This is the frame of a benchtop pump drive on 230 V mains. It carries about 2.5 kg, closes the back and bottom, and may weigh 2.4 kg. Datum, in mm: x from the centre plane, y back from the case's lower front edge, z from the bench.
- Plastic case, slid on from the front: half-width 95.9 at z 4, 89.5 at z 170; wall 3. M3 screws enter its sides at (y 43, z 15), where it has threads, and (262, 122), where it has plain holes. Its edge rises from (62, 8) to (272, 108), then leans in from (272, 143) to (255, 170). A hollow ridge along its roof is open behind: inside, half-width 68.5 at z 167 and 64.5 at z 171. At z 4 its front stands at y 0, with the corners cut from (x ±91.5, y 0) to (±95.9, 24); a hollow boss there, 108 wide about x −29.5, has its outer face at y −2 and its inner face at y 1.
- Floor, underside z 4, points (x, y): motor bracket, M4, (3.5/−62.5, 46/68); supply, M3, (43, 157.5/212.5); driver board, M3, (−17.5/−78.5, 148.5/219.5).
- Rear (x, z): 60 mm fan (−42, 90); C14 inlet (50, 75); 12 mm socket (−60, 32).
IP31; 3,000 a year.

A mains drive needs a frame that can be earthed, so I fold floor, sides and rear wall from one sheet of DC01 steel. Laser and brake need no tooling at 3,000 a year. About 0.144 m² at 1.5 mm weighs 1.7 kg; at 2.5 mm it would be 2.8 kg, over the limit.

The sides lean with the case and stand 0.5 mm outside it. The rear wall stands at y 270 and leans forward at the top, under the case's roof, so drips from the roof fall outside.

At the rear screws the case has only plain holes. Two ears folded from the rear wall lie 0.2 mm inside the case and carry M3 threads there.

Vents and drains are slots 2.2 mm wide, which the 2.5 mm IP3X probe can't enter. Six of them run along the sides and let out what gets past the case's edge. The tray is powder coated, with the earth stud's spot left bare for contact.

The model, in CadQuery:

```python
"""Chassis."""

from math import cos, radians, sin, sqrt, tan
import cadquery as cq

BOTH = (1, -1)
FLOOR, TOP, WALL = 4, 170, 3
LEAN = 2.2  # of the sides
TOP_HALF = 89.5
RIDGE_HALF = 66
HEAD_X = -29.5
SHEET, SIDE_GAP = 1.5, 0.5
SIDE_OUTLINE = [(25, FLOOR), (25, 8), (50, 143), (273, 143), (279, 43), (268, 7.2), (244, 7.2), (244, FLOOR)]
SIDE_SCREWS = [(43, 15), (262, 122)]
REAR_Y, REAR_KNEE, REAR_TOP = 270, 142, (250, 165.5)  # it runs in under the case's top, so that drips stay outside
REAR_TAB = [(RIDGE_HALF + 2.5, REAR_TOP[1]), (RIDGE_HALF - 2, TOP)]
TONGUE = [(-92, 25), (-88.4, 4), (HEAD_X - 50, 4), (HEAD_X - 50, 1.8), (HEAD_X + 50, 1.8), (HEAD_X + 50, 4), (88.4, 4), (92, 25)]  # the floor follows the case's front
REAR_STEP, EAR_H, EAR_L, EAR_GAP, EAR_RELIEF = 106, 22, 15, 0.2, 1.2  # two ears of the rear wall take the rear side screws
FAN_AT, INLET_AT, SOCKET_AT, EARTH_AT = (-42, 90), (50, 75), (-60, 32), (8, 62)  # on the rear wall
FAN_HOLES = [(FAN_AT[0] + a * 25, FAN_AT[1] + b * 25) for a in BOTH for b in BOTH]
INLET_HOLES, INLET_CUTOUT = [(INLET_AT[0] + a * 18, INLET_AT[1]) for a in BOTH], (27.5, 31.5)  # IEC 60320 C14
VENT_W, VENT_PITCH = 2.2, 4.5  # IP31
FAN_VENTS = [(FAN_AT[0] + k * VENT_PITCH, FAN_AT[1], round(2 * sqrt(28**2 - (k * VENT_PITCH) ** 2))) for k in range(-5, 6)]
TIES_AT = [(66, 98), (-80, 100)]
FLOOR_SLOTS = [*((-45 + k * VENT_PITCH, 112, 44) for k in range(-6, 7)),  # vents
               *((a * 88, y, 56) for a in BOTH for y in (70, 135, 200)),  # drains under the side seams
               *((x + a * 3, y, 6) for x, y in TIES_AT for a in BOTH)]  # a cable tie goes round the bridge between each pair
SUPPLY_AT, SUPPLY_PITCH = (43, 185), 55
SUPPLY_HOLES = [(SUPPLY_AT[0], SUPPLY_AT[1] + a * SUPPLY_PITCH / 2) for a in BOTH]
DRIVER_AT = (-48, 184)
DRIVER_HOLES = [(a * 30.5, b * 35.5) for a in BOTH for b in BOTH]
STANDOFFS_AT = [(DRIVER_AT[0] + x, DRIVER_AT[1] + y) for x, y in DRIVER_HOLES]
BRACKET_SCREWS = [(HEAD_X + a * 33, y) for a in BOTH for y in (46, 68)]


def half_width(z):
    """Of the case's leaning sides."""
    return TOP_HALF + (TOP - z) * tan(radians(LEAN))


def folded(plane, line, t):
    """Section of a sheet along its middle line, bent at an inside radius of one thickness."""
    section = cq.Workplane(plane)
    for run in (line, line[::-1]):  # up one face of the sheet and back down the other
        points = [cq.Vector(*p) for p in run]
        ways = [(b - a).normalized() for a, b in zip(points, points[1:])]
        left = [cq.Vector(-w.y, w.x) * (t / 2) for w in ways]
        start, end = points[0] + left[0], points[-1] + left[-1]
        section = section.moveTo(start.x, start.y) if run is line else section.lineTo(start.x, start.y)
        for i, corner in enumerate(points[1:-1]):
            setback = 1.5 * t * tan(ways[i].getAngle(ways[i + 1]) / 2)
            a = corner - ways[i] * setback + left[i]
            b = corner + ways[i + 1] * setback + left[i + 1]
            section = section.lineTo(a.x, a.y).tangentArcPoint((b.x, b.y), relative=False)
        section = section.lineTo(end.x, end.y)
    return section.close()


def side_screws():
    """Places on the sides of the case, front and rear in turn; z points outward."""
    return [cq.Plane((a * half_width(z), y, z), (0, 1, 0), (a, 0, tan(radians(LEAN)))) for a in BOTH for y, z in SIDE_SCREWS]


def side_line(z):
    """Middle of the chassis's side wall."""
    return half_width(z) + SIDE_GAP + SHEET / 2


def ear_line(z):
    """Middle of an ear, inside the case's wall."""
    return half_width(z) - WALL - EAR_GAP - SHEET / 2


def rear_outline():
    """Right half of the rear wall (x, z); it steps in where the case comes down beside it, and is relieved at both ends of the ear."""
    foot, above = side_line(FLOOR) - 2.5, REAR_STEP + EAR_H + 2 * EAR_RELIEF
    return [(foot, FLOOR), (foot, 9), *((half_width(z) - 0.2, z) for z in (9, REAR_STEP)),
            *((ear_line(z) - 2 * SHEET, z) for z in (REAR_STEP, above)), *((half_width(z) - WALL - 0.8, z) for z in (above, TOP))]


def mirrored(half):
    return [*half, *((-x, y) for x, y in reversed(half))]


middle, high = FLOOR + SHEET / 2, SIDE_OUTLINE[2][1] + 1

rear = folded("YZ", [(SIDE_OUTLINE[-1][0], middle), (REAR_Y, middle), (REAR_Y, REAR_KNEE), REAR_TOP], SHEET).extrude(100, both=True)
rear = rear.intersect(cq.Workplane("XZ").polyline(mirrored(rear_outline())).close().extrude(-300))
slope = cq.Vector(0, REAR_TOP[0] - REAR_Y, REAR_TOP[1] - REAR_KNEE).normalized()
tab = (  # a tab closes the end of the case's ridge
    cq.Workplane(cq.Plane((0, *REAR_TOP), (1, 0, 0), cq.Vector(1, 0, 0).cross(slope)))
    .polyline(mirrored([(x, (z - REAR_TOP[1]) / slope.z) for x, z in REAR_TAB]))
    .close()
    .extrude(SHEET / 2, both=True)
)
lean = radians(LEAN)
ear_plane = cq.Plane(
    (ear_line(REAR_STEP + EAR_RELIEF), REAR_Y, REAR_STEP + EAR_RELIEF), (cos(lean), 0, sin(lean)), (-sin(lean), 0, cos(lean))
)
ear = folded(ear_plane, [(-3 * SHEET, 0), (0, 0), (0, -EAR_L)], SHEET).extrude(EAR_H)
rear = rear.union(tab).union(ear).union(ear.mirror("YZ"))

chassis = folded("XZ", mirrored([(side_line(z), z) for z in (high, middle)]), SHEET).extrude(-300)
chassis = chassis.intersect(cq.Workplane("YZ").polyline(SIDE_OUTLINE).close().extrude(120, both=True))
chassis = chassis.union(rear)
chassis = chassis.union(cq.Workplane("XY", origin=(0, 0, FLOOR)).polyline(TONGUE).close().extrude(SHEET))

floor_cuts = cq.Workplane("XY", origin=(0, 0, FLOOR))
for places, d in ((BRACKET_SCREWS, 4.5), (SUPPLY_HOLES, 3.4), (STANDOFFS_AT, 4.2)):
    floor_cuts = floor_cuts.pushPoints(places).circle(d / 2)
for x, y, length in FLOOR_SLOTS:
    floor_cuts = floor_cuts.pushPoints([(x, y)]).slot2D(length, VENT_W, 90)
chassis = chassis.cut(floor_cuts.extrude(SHEET))

rear_cuts = cq.Workplane("XZ", origin=(0, REAR_Y - SHEET / 2, 0))  # inner face of the rear wall
for places, d in ((FAN_HOLES + INLET_HOLES, 3.4), ([SOCKET_AT], 12.2), ([EARTH_AT], 4)):
    rear_cuts = rear_cuts.pushPoints(places).circle(d / 2)
rear_cuts = rear_cuts.pushPoints([INLET_AT]).rect(*INLET_CUTOUT)
for x, z, length in FAN_VENTS:
    rear_cuts = rear_cuts.pushPoints([(x, z)]).slot2D(length, VENT_W, 90)
chassis = chassis.cut(rear_cuts.extrude(-SHEET))

for place in side_screws():
    chassis = chassis.cut(cq.Workplane(place).circle(1.7).extrude(3, both=True))
for place in side_screws()[1::2]:
    chassis = chassis.cut(cq.Workplane(place).circle(1.5).extrude(6, both=True))

result = chassis
```
